Please design the piece that joins a drone's motor to the end of its arm. The datum is the point where the rotor's axis crosses the arm's axis; x points outward, z up.

- Arm: carbon tube, 25 mm outside, ending at x = 20.
- Lamp: a 25 mm spigot, 10 mm long, entering from the outer end, which is at x = 31.
- Motor: 66 mm across, seat at z = 19, with an 18.5 mm pilot 1 mm high and four M3 threads at x = ±10, y = ±17.5. It draws cooling air through holes in its underside, centred 25.8 mm from the axis.
- Controller tray: top face at z = 17.2, two M3 threads at x = -36, y = ±11.
- Leg: carbon tube, 22 mm outside. On two of the drone's six arms the piece's underside, at z = -26, comes to rest on it when the arm is folded down.

The motor lifts with 69 N and turns with up to 1.9 N m. It must never twist round the tube. Outdoor use, 1,200 a year.

Ring, flange and lugs all run along the tube, so one extruded 6061 section gives them, sawn to length and then milled.

- **Grip.** The 25.05 mm bore is slit underneath and closed by four M3 screws. The one at x = 24 grips the lamp's spigot, the others the tube. Cross holes at x = -9 take rivets, so the motor cannot twist if a screw loosens.
- **Seat.** The flange is 1.8 mm thick, from the tray's face to the motor's seat. It reaches back to x = -40 over the tray's screws. A recess 1.2 mm deep centres the pilot.
- **Air.** The flange is 34 mm wide, and 43 mm at the motor's screws, so the motor's side holes are covered only in part. Two windows serve those over the tube.
- **Weight.** Pockets between 1.2 mm ribs leave a ring about 1 mm thick.

A split foot plate, 1.2 mm thick with four M3 clearance holes, ends the section below. On the two arms that fold against a leg, the plate's outer edge, at x = 28, rests on the leg's tube. Nothing is screwed to the holes, so they should be left out: that saves drilling 4,800 a year.

The model, in FreeCAD:

```python
"""Motor mount."""

import math
import FreeCAD as App
import Part
from FreeCAD import Vector

CLEAR = {2.5: 2.9, 3: 3.4, 4: 4.5}
LEAD_IN = 0.3
MOUNT_RIVET = -9
RIVET_HOLE = 3.3
MOUNT_HALF, MOUNT_TOP, MOUNT_FLANGE, MOUNT_FLANGE_HALF, MOUNT_REACH = 31, 19, 1.8, 21.5, -40
MOUNT_SIDE, MOUNT_R, MOUNT_BORE, MOUNT_LUG, MOUNT_SLIT = 17, 13.5, 25.05, 4.8, 1
FOOT_LOW, FOOT_T, FOOT_HALF, FOOT_WAIST, FOOT_END, FOOT_SLOT = -26, 1.2, 19, 13.5, 28, 21
FOOT_HOLES = [(x, y) for x in (-24.5, 24.5) for y in (-15.5, 15.5)]
MOUNT_RIBS, MOUNT_RIB_T = [-30.4, -17, 0, 17, 30.4], 1.2
MOUNT_SCOOPS, MOUNT_CHAMBER = [(4, 12.9), (7, 11.6), (9.5, 9.7)], 8.7  # from this height, down to this half width; half the hollow under the flange
MOUNT_WINDOWS, WINDOW_HALF = [(-29, -12.5), (12.5, 29)], 7.6  # through the flange, under the motor
PINCH_X, PINCH_Z, PINCH_BOSS, LUG_WEB = [-22, -2, 16, 24], -19.5, 6, 1.4  # between the screws the lugs are thinned to this half width
MOTOR_SCREWS = [(x, y) for x in (-10, 10) for y in (-17.5, 17.5)]
MOTOR_PILOT, PILOT_SEAT = 18.5, 1.2
TONGUE_SCREWS = [(-36, y) for y in (-11, 11)]


def outline(corners):
    """A face through corners (x, y) or (x, y, radius)."""
    runs = []
    for before, here, after in zip([corners[-1], *corners], corners, [*corners[1:], corners[0]]):
        p = Vector(here[0], here[1], 0)
        a = (Vector(before[0], before[1], 0) - p).normalize()
        b = (Vector(after[0], after[1], 0) - p).normalize()
        r, half = here[2] if len(here) > 2 else 0, a.getAngle(b) / 2
        if r:
            reach = r / math.tan(half)
            runs.append((p + a * reach, p + (a + b).normalize() * (r / math.sin(half) - r), p + b * reach))
        else:
            runs.append((p,))
    edges = []
    for run, following in zip(runs, [*runs[1:], runs[0]]):
        if len(run) > 1:
            edges.append(Part.Arc(*run).toShape())
        if (following[0] - run[-1]).Length > 1e-6:
            edges.append(Part.LineSegment(run[-1], following[0]).toShape())
    return Part.Face(Part.Wire(edges))


def both_sides(half):
    """The corners of one side (y > 0), and their mirror images."""
    return [*half, *((c[0], -c[1], *c[2:]) for c in reversed(half))]


def rounded(x0, x1, y0, y1, r):
    return outline([(x0, y0, r), (x1, y0, r), (x1, y1, r), (x0, y1, r)])


def prism(face, start, end):
    """Extrudes a face in XY between two heights."""
    return face.translated(Vector(0, 0, start)).extrude(Vector(0, 0, end - start))


def side_prism(face, start, end):
    """The same for a face in XZ, extruded along -y."""
    return prism(face, start, end).rotated(Vector(0, 0, 0), Vector(1, 0, 0), 90)


def holes(points, way, d, depth):
    return [Part.makeCylinder(d / 2, depth, Vector(*p), Vector(*way)) for p in points]


def at_z(points, z):
    return [(x, y, z) for x, y in points]


def mount_section():
    """The extrusion: ribs, clamp ring and lugs."""
    under, foot = MOUNT_TOP - MOUNT_FLANGE, FOOT_LOW + FOOT_T
    length = 2 * MOUNT_HALF
    right = [(MOUNT_SIDE, under), (MOUNT_SIDE, -2), (10.5, -8), (MOUNT_LUG, -8), (MOUNT_LUG, foot)]
    profile = outline([*right, *((-y, z) for y, z in reversed(right))])
    # x, y of the profile become y, z
    block = prism(profile, -MOUNT_HALF, MOUNT_HALF).rotated(Vector(0, 0, 0), Vector(1, 1, 1), 120)

    end, back = Vector(MOUNT_HALF, 0, 0), Vector(-1, 0, 0)
    ring = Part.makeCylinder(MOUNT_R, length, end, back)
    bore = Part.makeCylinder(MOUNT_BORE / 2, length, end, back)

    chamber = Part.makeBox(length, 2 * MOUNT_CHAMBER, under, Vector(-MOUNT_HALF, -MOUNT_CHAMBER, 0)).cut(ring)
    chamber = chamber.makeFillet(1, [e for e in chamber.Edges if abs(e.BoundBox.XLength - length) < 0.01])

    return block.fuse(ring).removeSplitter().cut(chamber).cut(bore)


def mount_pockets():
    return [(a + MOUNT_RIB_T / 2, b - MOUNT_RIB_T / 2) for a, b in zip(MOUNT_RIBS, MOUNT_RIBS[1:])]


def lug_pockets():
    ends = [-2 * MOUNT_HALF, *PINCH_X, 2 * MOUNT_HALF]
    return [(a + PINCH_BOSS / 2, b - PINCH_BOSS / 2) for a, b in zip(ends, ends[1:]) if b - a > 2 * PINCH_BOSS]


def make_motor_mount():
    under = MOUNT_TOP - MOUNT_FLANGE
    flange = both_sides([(MOUNT_HALF, MOUNT_SIDE), (19, MOUNT_SIDE, 5), (14, MOUNT_FLANGE_HALF, 4), (-14, MOUNT_FLANGE_HALF, 4), (-19, MOUNT_SIDE, 5), (MOUNT_REACH, MOUNT_SIDE, 4)])
    foot = both_sides([(FOOT_END, FOOT_HALF, 2), (21, FOOT_HALF, 3), (15, FOOT_WAIST, 6), (-15, FOOT_WAIST, 6), (-21, FOOT_HALF, 3), (-FOOT_END, FOOT_HALF, 2)])

    mount = mount_section()
    for face, z0, z1 in ((flange, under, MOUNT_TOP), (foot, FOOT_LOW, FOOT_LOW + FOOT_T)):
        mount = mount.fuse(prism(outline(face), z0, z1)).removeSplitter()
    mount = mount.cut(Part.makeBox(100, MOUNT_SLIT, -FOOT_LOW, Vector(-50, -MOUNT_SLIT / 2, FOOT_LOW)))

    for s in (1, -1):
        for low, half in ((-16, MOUNT_R), *MOUNT_SCOOPS):
            mount = mount.cut([side_prism(rounded(x0, x1, low, under, 2.2), s * half, s * 30) for x0, x1 in mount_pockets()]).removeSplitter()
        mount = mount.cut([side_prism(rounded(x0, x1, FOOT_LOW + FOOT_T, -MOUNT_R - 0.5, 2.2), s * LUG_WEB, s * 30) for x0, x1 in lug_pockets()]).removeSplitter()
    mount = mount.cut([prism(rounded(x0, x1, -WINDOW_HALF, WINDOW_HALF, 3.2), under, MOUNT_TOP) for x0, x1 in MOUNT_WINDOWS])

    mount = mount.cut(Part.makeCone(MOUNT_BORE / 2, MOUNT_BORE / 2 + LEAD_IN, LEAD_IN, Vector(-MOUNT_HALF + LEAD_IN, 0, 0), Vector(-1, 0, 0)))
    mount = mount.cut(holes([(x, 0, PINCH_Z) for x in PINCH_X], (0, 1, 0), CLEAR[3], MOUNT_LUG))
    mount = mount.cut(holes([(x, 0, PINCH_Z) for x in PINCH_X], (0, -1, 0), 3, MOUNT_LUG))
    mount = mount.cut(holes([(MOUNT_RIVET, -20, 0)], (0, 1, 0), RIVET_HOLE, 40))
    mount = mount.cut(holes(at_z(MOTOR_SCREWS + TONGUE_SCREWS, under), (0, 0, 1), CLEAR[3], MOUNT_FLANGE))
    mount = mount.cut(holes(at_z(FOOT_HOLES, FOOT_LOW), (0, 0, 1), CLEAR[3], FOOT_T))
    mount = mount.cut([prism(rounded(-FOOT_SLOT, FOOT_SLOT, s * (MOUNT_LUG + 0.7), s * (FOOT_WAIST - 1.8), 2.9), FOOT_LOW, FOOT_LOW + FOOT_T) for s in (1, -1)])
    mount = mount.cut(holes([(0, 0, MOUNT_TOP)], (0, 0, -1), MOTOR_PILOT + 0.1, PILOT_SEAT))
    mount = mount.cut(holes([(0, 0, MOUNT_TOP)], (0, 0, -1), 2 * WINDOW_HALF, MOUNT_FLANGE))
    return mount.removeSplitter()


result = make_motor_mount()
Part.show(result)
```
